This end piece joins a 1 kW servo motor to a robot arm and carries its main shaft bearing; 20,000 are needed a year. All depths count rearward from the mounting face. The arm takes a 70 h7 pilot, 3 mm high, and four M5 screws on a 90 mm circle at 45°. The housing, with a 74 mm bore, starts at 8 mm and has four M4 threads on an 84 mm circle, at 31° and every 90° on; their 4 mm high heads must stay behind the mounting face. On the axis come a 30 x 4 mm shaft seal from 0.4 mm, a shaft circlip turning within 27 mm diameter up to 6.5 mm, and from there a 42 x 12 mm bearing, held by a bevelled circlip in a 45.6 mm groove. Inside 50 mm diameter the winding leaves 25 mm. The bearing brings 520 N across and 150 N rearward, at 105 °C.

Seats on both sides and a deep boss would mean much cutting from solid, so I die-cast it in A380 and turn only the pilot, the spigot, the faces and the seats. The bearing sits in a 48 mm boss that ends at 23 mm, clear of the winding. That leaves 3 mm of wall round the seat and 1.2 mm behind the circlip's groove. The lip beyond the groove is about 3.5 mm long at its root, so 150 N shears it at under 0.4 MPa.

Between boss and rim the metal would be thick and porous. I core it out to a 4.5 mm floor with eight ribs of 2.5 mm. A second cored ring separates the seal's boss from the bearing's shoulder, and that boss stops 0.5 mm short so that the bearing touches its shoulder alone. The M4 heads lie in recesses 4.2 mm deep, open to the side. A 73.95 mm spigot, 3 mm long, centres the housing.

CAD program (build123d, mm):

```python
"""Front flange."""

from math import cos, radians, sin, tan
from build123d import *

FRAME = 80
FLUTE_AT, FLUTE_R, LOBE_R = 26, 7, 3.5  # corner flutes that clear the mounting bolts
TIE_PCD, TIE_ANGLE = 84, 31
FRONT_TIES = [TIE_ANGLE + 90 * k for k in range(4)]
TIE_CLEAR = 4.5
LEAD_IN = 0.5
SPIGOT_H, SPIGOT_PLAY = 3, 0.05
CAST_DRAFT, CORE_DRAFT, CAST_R = 1.5, 3, 1.5
FLANGE_T, EAR_T, CORNER_D = 8, 7, 100
PILOT_D, PILOT_H = 69.985, 3  # the middle of 70 h7
MOUNT_PCD, MOUNT_D = 90, 6
RECESS_W, RECESS_H = 9.5, 4.2
SEAL_D = 30
SEAL_W = 4
SEAL_Z = 0.4
SEAL_STOP_D, SEAL_BOSS_D, RELIEF_D, RELIEF_H = 28.6, 33.5, 38.5, 0.5
FRONT_BOSS_D, FRONT_BOSS_END = 48, 23
POCKET_D, POCKET_FLOOR = 68, 1.5
RIB_W, RIB_R, FLANGE_RIBS = 2.5, 0.6, 8
FRONT_BEARING, FRONT_BEARING_Z = (20, 42, 12, 27), 6.5  # 6004-2RS, fixed
SEAT_FIT = 0.02
CLIP_D = 44.3
CLIP_EDGE = 1.22
CLIP_BEVEL = 15
CLIP_GROOVE_D, CLIP_GROOVE_W = 45.6, 1.3  # its sloped flank is held within 0.02 from the bearing's shoulder
CLIP_Z = FRONT_BEARING_Z + FRONT_BEARING[2]
FRONT_BORE = 74


def polar(radius, angle):
    return radius * cos(radians(angle)), radius * sin(radians(angle))


def lean(height, angle):
    return height * tan(radians(angle))


def rounded_outline(points, plane=Plane.XY):
    """A face through (u, v) or (u, v, corner radius)."""
    with BuildSketch() as outline:
        Polygon(*[p[:2] for p in points], align=None)
        for u, v, radius in (p for p in points if len(p) == 3):
            fillet(outline.vertices().sort_by_distance((u, v, 0))[0], radius)
    return plane * outline.sketch


def half_section(points):
    """A face through (radius, z), to revolve about z."""
    return rounded_outline(points, Plane.XZ)


def fluted_corners(width, flute_at, flute_r, lobe_r, inset=0):
    """The corners of a square with a flute at each corner."""
    side, flute = width / 2 - inset, flute_at - inset
    quarter = [(side, flute, lobe_r), (flute, flute, flute_r), (flute, side, lobe_r)]
    return [(x * c - y * s, x * s + y * c, r) for c, s in ((1, 0), (0, 1), (-1, 0), (0, -1)) for x, y, r in quarter]


BODY = (FRAME, FLUTE_AT, FLUTE_R, LOBE_R)
BODY_CORNERS = fluted_corners(*BODY)
RELIEF_SLOPE = lean(FRONT_BEARING_Z - POCKET_FLOOR, CORE_DRAFT)
RELIEF = [(SEAL_BOSS_D / 2, FRONT_BEARING_Z - RELIEF_H), (SEAL_BOSS_D / 2 + RELIEF_SLOPE, POCKET_FLOOR, 0.8), (RELIEF_D / 2 - RELIEF_SLOPE, POCKET_FLOOR, 0.8), (RELIEF_D / 2, FRONT_BEARING_Z)]
CLIP_GROOVE_Z = CLIP_Z + CLIP_EDGE - lean((CLIP_GROOVE_D - CLIP_D) / 2, CLIP_BEVEL) - CLIP_GROOVE_W


def flange_pockets(inner, outer):
    """The cored bays between the flange's ribs."""
    with BuildPart() as pockets:
        with BuildSketch(Plane.XY.offset(FLANGE_T)) as bays:
            Circle(outer)
            Circle(inner, mode=Mode.SUBTRACT)
            with PolarLocations((inner + outer) / 2, FLANGE_RIBS):
                Rectangle(outer, RIB_W, mode=Mode.SUBTRACT)
            fillet(bays.vertices(), CAST_R + 1)
        extrude(amount=POCKET_FLOOR - FLANGE_T, taper=CORE_DRAFT)
        fillet(pockets.edges().group_by(Axis.Z)[0], CAST_R)
    return pockets.part


pilot, boss, spigot, pocket = PILOT_D / 2, FRONT_BOSS_D / 2, (FRONT_BORE - SPIGOT_PLAY) / 2, POCKET_D / 2
seal, seat, spigot_end = SEAL_D / 2, (FRONT_BEARING[1] + SEAT_FIT) / 2, FLANGE_T + SPIGOT_H
with BuildPart() as flange:
    with BuildSketch(Plane.XY.offset(EAR_T)):
        Rectangle(FRAME, FRAME)
        Circle(CORNER_D / 2, mode=Mode.INTERSECT)
    extrude(amount=-EAR_T, taper=CAST_DRAFT)
    extrude(rounded_outline(BODY_CORNERS, Plane.XY.offset(EAR_T)), amount=FLANGE_T - EAR_T, dir=(0, 0, 1))
    corner = CORNER_D / 2
    revolve(half_section([(corner - 0.7, 0), (corner + 1, 0), (corner + 1, 1.7)]), Axis.Z, mode=Mode.SUBTRACT)
    # pilot and spigot
    revolve(half_section([(0, -PILOT_H), (pilot - LEAD_IN, -PILOT_H), (pilot, LEAD_IN - PILOT_H), (pilot, 1), (spigot, 1),
                          (spigot, spigot_end - LEAD_IN), (spigot - LEAD_IN, spigot_end), (0, spigot_end)]), Axis.Z)
    # bearing boss in a cored, ribbed pocket
    root, rim = boss + lean(FRONT_BOSS_END - FLANGE_T, CAST_DRAFT), pocket - lean(SPIGOT_H, CORE_DRAFT)
    waist = boss + lean(FRONT_BOSS_END - spigot_end, CAST_DRAFT)
    revolve(half_section([(0, spigot_end), (waist, spigot_end), (boss, FRONT_BOSS_END), (0, FRONT_BOSS_END)]), Axis.Z)
    revolve(half_section([(waist, spigot_end), (root, FLANGE_T, RIB_R), (rim, FLANGE_T, RIB_R), (pocket, spigot_end)]), Axis.Z, mode=Mode.SUBTRACT)
    add(flange_pockets(root + RIB_R + 0.05, rim - RIB_R - 0.05), mode=Mode.SUBTRACT)
    # seats of the seal, the bearing and its circlip
    seal_end, groove, flank = SEAL_Z + SEAL_W, CLIP_GROOVE_D / 2, CLIP_GROOVE_Z + CLIP_GROOVE_W
    revolve(half_section([(0, -PILOT_H), (seal + LEAD_IN, -PILOT_H), (seal, LEAD_IN - PILOT_H), (seal, seal_end), (SEAL_STOP_D / 2, seal_end),
                          (SEAL_STOP_D / 2, FRONT_BEARING_Z - RELIEF_H), *RELIEF, (seat, FRONT_BEARING_Z), (seat, CLIP_GROOVE_Z), (groove, CLIP_GROOVE_Z),
                          (groove, flank), (seat, flank + lean(groove - seat, CLIP_BEVEL)), (seat, FRONT_BOSS_END - LEAD_IN), (seat + LEAD_IN, FRONT_BOSS_END), (0, FRONT_BOSS_END)]), Axis.Z, mode=Mode.SUBTRACT)
    # open recesses for the screw heads
    x, y = polar(TIE_PCD / 2, TIE_ANGLE)
    with BuildSketch():
        with PolarLocations(0, 4):
            with Locations((x + RECESS_W / 2, y)):
                SlotCenterToCenter(RECESS_W, RECESS_W)
    extrude(amount=RECESS_H, taper=CORE_DRAFT, mode=Mode.SUBTRACT)
    with Locations(*[polar(TIE_PCD / 2, a) for a in FRONT_TIES]):
        Hole(TIE_CLEAR / 2)
    with Locations(Plane.YX):
        with PolarLocations(MOUNT_PCD / 2, 4, 45):
            CounterSinkHole(MOUNT_D / 2, MOUNT_D / 2 + 0.3, counter_sink_angle=90)

result = flange.part
```
